We need the panel that closes the back end of a small indoor robot's body, 500 a year. The body is an open tub of 1 mm sheet. Measured from the middle and from the ground, its outside has a floor at z 136 out to x ±96.5, 45° facets up to x ±125 at z 164.5, then upright walls. The panel's outer face is flush with the tub's end.

Distances in from that end: floor holes 4.5 mm at x 0 and ±80, 16 mm in; wall holes 4.5 mm at z 177.2, 8.5 mm in; a 3.4 mm hole mid-facet, 7 mm in. Inside each wall an 8 mm round nut sits at z 200, 12 mm in. The wall screws go in from outside, and nobody can hold a nut behind them. The roof's lip starts at z 209.5. An aerial socket with a 6.35 mm thread sits at z 196, 45 mm right of the middle seen from outside. Warm air must get out. The panel also keeps the tub's end in shape when the robot is knocked. The robot charges from 230 V, so the panel must be earthed to the tub, which is left bare under the heads of the wall screws.

The panel has to hold the tub's end square, so it gets a flange against each of the tub's five inner faces. It is 1 mm DC01, laser-cut, folded and powder coated.

The bottom flange is 22 mm deep to take the floor holes 16 mm in. The side flanges are 17 mm and carry 5.4 mm holes for pressed-in M4 nuts, since nobody can reach behind them. Both faces round these holes are masked from the powder, so that the nuts grip bare steel and the wall screws earth the panel. The side flanges stop at z 189.5, below the tub's nuts at z 200. The facet flanges are 13 mm, with 3.4 mm holes to match the tub. Gaps at the flange ends and round reliefs at the corners let each one fold without tearing its neighbour.

The face rises to z 208.7, leaving 0.8 mm under the roof's lip. Eight slots, 28.5 x 2 mm, let air out, and a 6.7 mm hole takes the aerial socket. A narrow slot follows each side edge.

The part in FreeCAD (millimetres):

```python
"""Rear panel. Its outer face lies at y -210, with the robot's inside toward +y; x runs from the middle and z from the ground."""

import math
import FreeCAD as App
import Part
from FreeCAD import Vector

SHEET = 1
BEND_R = 1  # inside radius
SHEET_ZONE = BEND_R + SHEET
M3_HOLE, M4_HOLE = 3.4, 4.5
M4_CLINCH = 5.4
HALF_WIDTH, HALF_LENGTH = 125, 210
FLOOR_Z = 136
FACET = 28.5
FLOOR_X, CREASE_Z = HALF_WIDTH - FACET, FLOOR_Z + FACET
FACET_HOLE_Y = 203
END_SCREW_Y, END_SCREW_Z = 201.5, 177.2
END_TOP, END_FLANGE_TOP = 208.7, 189.5
END_VENT, END_VENT_AT, END_VENT_PITCH = (28.5, 2), (77.2, 180.1), 5.7
TRIM_SLOT, TRIM_WIDTH = [(111.7, 198.8), (111.7, 167.4), (90.6, 146.3)], 1.8
AERIAL_AT = (45, 196)
SMA_HOLE = 6.7
AXLE_Y = 167
AXLE_GAP = 30
FLOOR_SCREW_OUT = 12
FLOOR_SCREW_X = (-80, 0, 80)
FLOOR_SCREW_Y = AXLE_Y + AXLE_GAP / 2 + FLOOR_SCREW_OUT
X, Y, Z = Vector(1, 0, 0), Vector(0, 1, 0), Vector(0, 0, 1)
BOTH = (1, -1)

face, zone, lean = -HALF_LENGTH, SHEET_ZONE, math.tan(math.radians(22.5))


def mirrored(half):
    """The points of one half of an outline, followed by their mirror images."""
    return [*half, *[(-x, y) for x, y in reversed(half)]]


def flange(a, b, outward, toward, length):
    """A square flange and its bend. Its outside corner runs from a to b; it leaves the sheet's edge outward, then turns toward."""
    def at(u, v):
        return a + outward * u + toward * v

    def bend(radius):
        middle = radius * math.sqrt(0.5)
        return Part.Arc(at(-zone, zone - radius), at(-zone + middle, zone - middle), at(-zone + radius, zone)).toShape()

    start = -zone - 0.5
    section = Part.Wire([
        Part.makeLine(at(start, 0), at(-zone, 0)),
        bend(zone),
        Part.makeLine(at(0, zone), at(0, length)),
        Part.makeLine(at(0, length), at(-SHEET, length)),
        Part.makeLine(at(-SHEET, length), at(-SHEET, zone)),
        bend(BEND_R),
        Part.makeLine(at(-zone, SHEET), at(start, SHEET)),
        Part.makeLine(at(start, SHEET), at(start, 0)),
    ])
    return Part.Face(section).extrude(b - a)


def plate(points):
    """A piece of the flat sheet with the given outline in x and z."""
    corner_points = [Vector(x, face, z) for x, z in points]
    return Part.Face(Part.makePolygon(corner_points + corner_points[:1])).extrude(Y * SHEET)


def round_hole(x, z, radius):
    """A cutter through the flat sheet."""
    return Part.makeCylinder(radius, SHEET, Vector(x, face, z), Y)


def flange_hole(point, way, radius):
    """A cutter through a flange whose outer face holds the point and looks the given way."""
    return Part.makeCylinder(radius, 3 * SHEET, point + way * SHEET, way * -1)


def trim_slot(side):
    """The narrow slot that follows an end panel's edge."""
    (x0, z0), (x1, z1), (x2, z2) = TRIM_SLOT
    half, skew = TRIM_WIDTH / 2, TRIM_WIDTH / 2 * math.tan(math.radians(22.5))
    points = [(x0 + half, z0), (x1 + half, z1 - skew), (x2 + half + skew, z2), (x2 - half - skew, z2), (x1 - half, z1 + skew), (x0 - half, z0)]
    return plate([(side * x, z) for x, z in points])


def corners(inset):
    return [(FLOOR_X - inset * lean, FLOOR_Z + inset), (HALF_WIDTH - inset, CREASE_Z + inset * lean)]


(foot_x, foot_z), (side_x, side_z) = corners(SHEET)
relief, gap = 2.2, 2.4

panel = plate(mirrored([*corners(SHEET + zone), (side_x - zone, END_FLANGE_TOP), (side_x - zone - 1.5, END_FLANGE_TOP), (side_x - zone - 1.5, END_FLANGE_TOP + 1.6),
                        (side_x - 0.2, END_FLANGE_TOP + 1.6), (side_x - 0.2, END_TOP)]))
openings = [round_hole(x, z, relief - 1) for x, z in mirrored(corners(SHEET + zone))]
vent_width, vent_height = END_VENT
for x, z in mirrored([END_VENT_AT]):
    for i in range(4):
        vent_z = z + (i - 1.5) * END_VENT_PITCH
        openings.append(Part.makeBox(vent_width, SHEET, vent_height, Vector(x - vent_width / 2, face, vent_z - vent_height / 2)))
for side in BOTH:
    openings.append(trim_slot(side))
openings.append(round_hole(*AERIAL_AT, SMA_HOLE / 2))
panel = panel.cut(openings)

flanges = [flange(Vector(gap - foot_x, face, foot_z), Vector(foot_x - gap, face, foot_z), Z * -1, Y, 22)]
for side in BOTH:
    up = (X * side + Z).normalize()
    flanges.append(flange(Vector(side * foot_x, face, foot_z) + up * gap, Vector(side * side_x, face, side_z) - up * gap, (X * side - Z).normalize(), Y, 13))
    flanges.append(flange(Vector(side * side_x, face, side_z + gap), Vector(side * side_x, face, END_FLANGE_TOP), X * side, Y, 17))
panel = panel.fuse(flanges).removeSplitter()

holes = [flange_hole(Vector(x, -FLOOR_SCREW_Y, foot_z), Z * -1, M4_HOLE / 2) for x in FLOOR_SCREW_X]
for side in BOTH:
    holes.append(flange_hole(Vector(side * side_x, -END_SCREW_Y, END_SCREW_Z), X * side, M4_CLINCH / 2))
    way = (X * side - Z).normalize()
    facet_middle = Vector(side * (HALF_WIDTH - FACET / 2), -FACET_HOLE_Y, FLOOR_Z + FACET / 2)
    holes.append(flange_hole(facet_middle - way * SHEET, way, M3_HOLE / 2))

result = panel.cut(holes).removeSplitter()
Part.show(result)
```
